The first gear of a toy's drive train sits on a motor shaft of 0.8 mm and must turn a nylon wheel at a quarter of the motor's 15,000 rpm. The wheel has 32 teeth of module 0.3 and 20°, a profile shift of -0.35 and a face 1.6 mm wide, and its axis is 6.0 mm from the shaft; along the shaft there are 3.0 mm between the motor's boss and the case wall, with the wheel's face from 0.8 to 2.4 mm from the boss. The motor gives 0.05 mN·m running and about 0.125 stalled, the train is greased, and 400,000 pinions are needed a year.

A quarter of the speed on a 32-tooth wheel means 8 teeth, and 0.3 × (8 + 32) / 2 gives the 6.0 mm centres. So few teeth have thin roots, so I shift the profile by +0.35, which matches the wheel's -0.35 and leaves the centres alone. The root is then 1.86 mm across.

The load is tiny: 0.125 mN·m at a radius of 1.2 mm is 0.1 N on a tooth. Moulded acetal carries that and runs well on nylon.

The bore is 0.77 mm, pressed on the 0.8 shaft, so no flat, key or glue is needed. It stretches the bore by 4%, with 0.54 mm of wall under the teeth; whether that grip lasts is to be tested.

At 2.2 mm the pinion is 0.6 wider than the wheel, so it can be pressed on 0.2 mm out of place either way and still cover the whole face without touching the case wall.

The model, in build123d:

```python
"""Motor pinion. Its x runs along the shaft from the end by the case wall toward the motor, whose boss is at x = 2.7."""

import math
from build123d import *

MODULE = 0.3
PINION_TEETH = 8
SHIFT = 0.35
BACKLASH = 0.06
PINION_W = 2.2
PINION_BORE = 0.77


def sin(degrees):
    return math.sin(math.radians(degrees))


def cos(degrees):
    return math.cos(math.radians(degrees))


def spot(axis, u, v, h):
    return Vector({"x": (h, u, v), "y": (u, h, v), "z": (u, v, h)}[axis])


def post(axis, at, start, end, d, draft=0):
    """A pin or hole of diameter d at start, narrowing by the draft."""
    plane = Plane(spot(axis, *at, start), z_dir=spot(axis, 0, 0, end - start))
    length = abs(end - start)
    return Solid.make_cone(d / 2, d / 2 - length * sin(draft), length, plane) if draft else Solid.make_cylinder(d / 2, length, plane)


def toothed(teeth, shift, start, end, short=0):
    """A spur gear of 20 degrees, with one tooth on +y."""
    pitch = MODULE * teeth / 2
    base, tip, root = pitch * cos(20), pitch + MODULE * (1 + shift - 0.1 * (shift > 0)) - short, pitch - MODULE * (1.25 - shift)

    def involute(angle):
        return math.tan(angle) - angle

    def flank(r, k, side):
        half = (MODULE * (math.pi / 2 + 2 * shift * math.tan(math.radians(20))) - BACKLASH / 2) / (2 * pitch)
        angle = 2 * math.pi * k / teeth + side * (half + involute(math.radians(20)) - involute(math.acos(min(base / r, 1))))
        return Vector(start, r * math.cos(angle), r * math.sin(angle))

    low = max(base, root)
    edges = []
    for k in range(teeth):
        edges += [Edge.make_three_point_arc(*(flank(r, k, -1) for r in (low, (low + tip) / 2, tip))),
                  Edge.make_line(flank(tip, k, -1), flank(tip, k, 1)),
                  Edge.make_three_point_arc(*(flank(r, k, 1) for r in (tip, (low + tip) / 2, low)))]
        gap = Vector(start, root * cos(360 * (k + 0.5) / teeth), root * sin(360 * (k + 0.5) / teeth))
        edges.append(Edge.make_three_point_arc(flank(low, k, 1), gap, flank(low, k + 1, -1)))
    return Solid.extrude(Face(Wire(edges)), (end - start, 0, 0))


def bore(start, end, d):
    return post("x", (0, 0), start, end, d)


with BuildPart() as pinion:
    add(toothed(PINION_TEETH, SHIFT, 0, PINION_W))
    add(bore(0, PINION_W, PINION_BORE), mode=Mode.SUBTRACT)

result = pinion.part
```
